This body holds up a skinless robotic fish in a fresh-water pool, and visitors see it from above. The rest of the fish weighs about 470 g and itself displaces about 150 cm³. A fifth to two fifths of the body should stay dry.

Datum: a point on the flat underside, x forward. In the water the underside rises 8 degrees toward the nose.

- Two 5.5 mm posts enter at x = 9 and 134, leaning 6 degrees toward the tail. Their shoulders end 2 and 15 mm inside; M3 studs go 7 mm further.
- A 30 mm drive lies from x = 18 to 99, its axis rising from 3 mm below the underside to 5 above. Two clamps round it, at x = 32 and 72, are 33 mm across. Gears ahead of it, to x = 127, need up to 15 mm of height.
- A 3 mm dorsal fin enters the tail end up to x = −18; a 3 mm head plate enters the nose from x = 147.
- A socket block, 24 x 12 and 12 deep, sits on top with its socket at x = 89. Its leads run down to the drive with some slack.

Six a year.

The wet part must carry 470 g less the 150 g that the hardware displaces, plus its own weight: about 350 cm³. With a fifth dry, that asks for some 436 cm³ after the recesses. A rounded diamond 214 long, 82 wide and 58 high gives it and looks like a fish's back.

Rigid closed-cell foam cannot flood if it is knocked. At six a year I rout it from a block, slits and underside first and the back last, then paint it.

A round-topped recess of 17 mm radius clears the drive by about 2 mm at its sides, and the clamps round it by 0.5. A narrower arch and a shallow round pocket clear the gears. A 3 mm vent at x = 41 lets most of the trapped air out; otherwise the recess would add lift that changes. Alone, it would leave some 3 cm³ ahead of it and in the well under the socket, up to 3 g of lift, because the nose swims high and the socket block closes the well. So I drill a second 3 mm hole from the left side into the well, at z = 43: just above the water, and with 1.5 mm of foam left under the block. The recess rises toward the well, and only some 0.2 cm³ stays ahead of it, half of that in the gears' pocket.

Foam holds no thread, so the post holes run on 16 mm past the shoulders for bonded inserts. The two slits are 3.2 mm wide for the 3 mm plates. Under the socket a 10 mm well stores the slack of the leads, and a 5 mm groove takes them to the drive.

The part in CadQuery (millimetres):

```python
"""Float."""

import math
import cadquery as cq

END_PLAY = 0.1
FLANGE_T = 1
THRUST_WASHER_T = 1
STRIP_T = 2
STRIP_GAP = 12
SPINE_TOP = STRIP_GAP / 2 + STRIP_T
POSTS_X = (9, 133)
POST_H = 26
INSERT_D = 6
INSERT_H = 16
GLUE_GAP = 0.1
CRANK_R, ROD_L, ROCKER_R = 6, 117, 18
CRANK_X = math.sqrt(ROD_L**2 + ROCKER_R**2 - CRANK_R**2)
THRUST_Z = SPINE_TOP + FLANGE_T + THRUST_WASHER_T + END_PLAY / 2  # back of the crank's gear, above the middle of the spine (the brass beam under the float)
MOUNTING = 18
MOTOR_Z = THRUST_Z + MOUNTING
FLOAT_Z, FLOAT_DIP, SHOULDER_X = 33, 6, 40
FLOAT_ROWS = [(0, -39, 159, 29), (4, -42, 166, 33.5), (10, -43, 169, 37.5), (18, -44, 170, 40), (27, -44, 168, 41), (36, -43, 162, 40),
              (44, -39, 152, 37.5), (50, -33, 140, 33.5), (54.5, -25, 125, 28), (57, -14, 110, 22), (58, 0, 98, 14)]
FLOAT_PLAN = [(1, 0), (0.99, 0.09), (0.94, 0.21), (0.78, 0.41), (0.55, 0.62), (0.33, 0.81), (0.14, 0.95), (0, 1),
              (-0.2, 0.87), (-0.45, 0.57), (-0.7, 0.31), (-0.9, 0.15), (-0.98, 0.07), (-1, 0)]
ARCHES, ARCH_CORNER = [(14, 105, 17, 4), (94, 118, 10, 6)], 4  # from, to, radius, height of the centre
GEAR_POCKET_D, GEAR_POCKET_H = 21, 4.5
LEAD_GROOVE = (38, 90, 5, 25)  # from, to, width, depth
FIN_SLOT_X, HEAD_SLOT_X, FIN_SLOT_W = -18, 147, 3.2
VENT_X, VENT_D = 41, 3
WELL_VENT_Z = 43  # above the water, and 1.5 of foam under the socket block
STUB_X = 89
SEAT_W = 12
SEAT_L = 12
SEAT_TAIL = 12
WELL_D = 10


def drilled(d, depth):
    """The half section of a blind hole down from z = 0, with the drill's point."""
    return [(0, 0), (d / 2, 0), (d / 2, -depth), (0, -depth - 0.3 * d)]


def cutter(section):
    return cq.Workplane("XZ").polyline(section).close().revolve(360, (0, 0, 0), (0, 1, 0))


FLOAT_ON_SPINE = cq.Location((0, 0, FLOAT_Z), (0, 1, 0), FLOAT_DIP)
DOWN = cq.Location((0, 0, 0), (1, 0, 0), 180)


def float_plan(z, tail, nose, half_width):
    ring = FLOAT_PLAN + [(u, -v) for u, v in FLOAT_PLAN[-2:0:-1]]
    points = [cq.Vector(SHOULDER_X + u * (nose - SHOULDER_X if u > 0 else SHOULDER_X - tail), v * half_width, z) for u, v in ring]
    run = [0]
    for (u, v), (u1, v1) in zip(ring, ring[1:] + ring[:1]):
        run.append(run[-1] + math.hypot(3 * (u1 - u), v1 - v))
    return cq.Wire.assembleEdges([cq.Edge.makeSpline(points, periodic=True, parameters=run)])


def float_body():
    return cq.Workplane(obj=cq.Solid.makeLoft([float_plan(*row) for row in FLOAT_ROWS]))


def arch(start, end, radius, height):
    """A round-topped recess for the drive, open below."""
    return (
        cq.Workplane("YZ", origin=(start, 0, -radius))
        .slot2D(2 * height + 4 * radius, 2 * radius, 90)
        .extrude(end - start)
        .faces("|X")
        .edges()
        .fillet(ARCH_CORNER)
    )


def on_spine(x, z):
    """Turns a place given in the frame of the spine, the brass beam under the float that carries posts and drive, into the float's own frame."""
    return FLOAT_ON_SPINE.inverse * cq.Location((x, 0, z))


start, end, width, depth = LEAD_GROOVE
height = FLOAT_ROWS[-1][0]

part = float_body()
for sizes in ARCHES:
    part = part.cut(arch(*sizes))

pocket_x = on_spine(CRANK_X, MOTOR_Z).toTuple()[0][0]
part = part.cut(cq.Workplane("XY", origin=(pocket_x, 0, 0)).circle(GEAR_POCKET_D / 2).extrude(GEAR_POCKET_H, both=True))
part = part.cut(cq.Workplane("XY", origin=((start + end) / 2, 0, 0)).slot2D(end - start, width).extrude(depth))

for x in (FIN_SLOT_X - height / 2, HEAD_SLOT_X + height / 2):
    part = part.cut(cq.Workplane("XY", origin=(x, 0, 0)).box(height, FIN_SLOT_W, 3 * height))

post_hole = cutter(drilled(INSERT_D + GLUE_GAP, POST_H + INSERT_H)).val()
for x in POSTS_X:
    part = part.cut(cq.Workplane(obj=post_hole.moved(on_spine(x, SPINE_TOP) * DOWN)))

part = (
    part.copyWorkplane(cq.Workplane("XY", origin=(0, 0, height)))
    .pushPoints([(STUB_X - SEAT_TAIL / 2, 0)])
    .slot2D(SEAT_TAIL + SEAT_W + 2 * GLUE_GAP, SEAT_W + 2 * GLUE_GAP)
    .cutBlind(-SEAT_L)
    .pushPoints([(STUB_X, 0)])
    .hole(WELL_D)
    .pushPoints([(VENT_X, 0)])  # lets most of the air out of the recess
    .hole(VENT_D)
)
# lets out the rest, from the well through the left side
part = part.cut(cq.Workplane("ZX", origin=(STUB_X, 0, WELL_VENT_Z)).circle(VENT_D / 2).extrude(height))

result = part
```
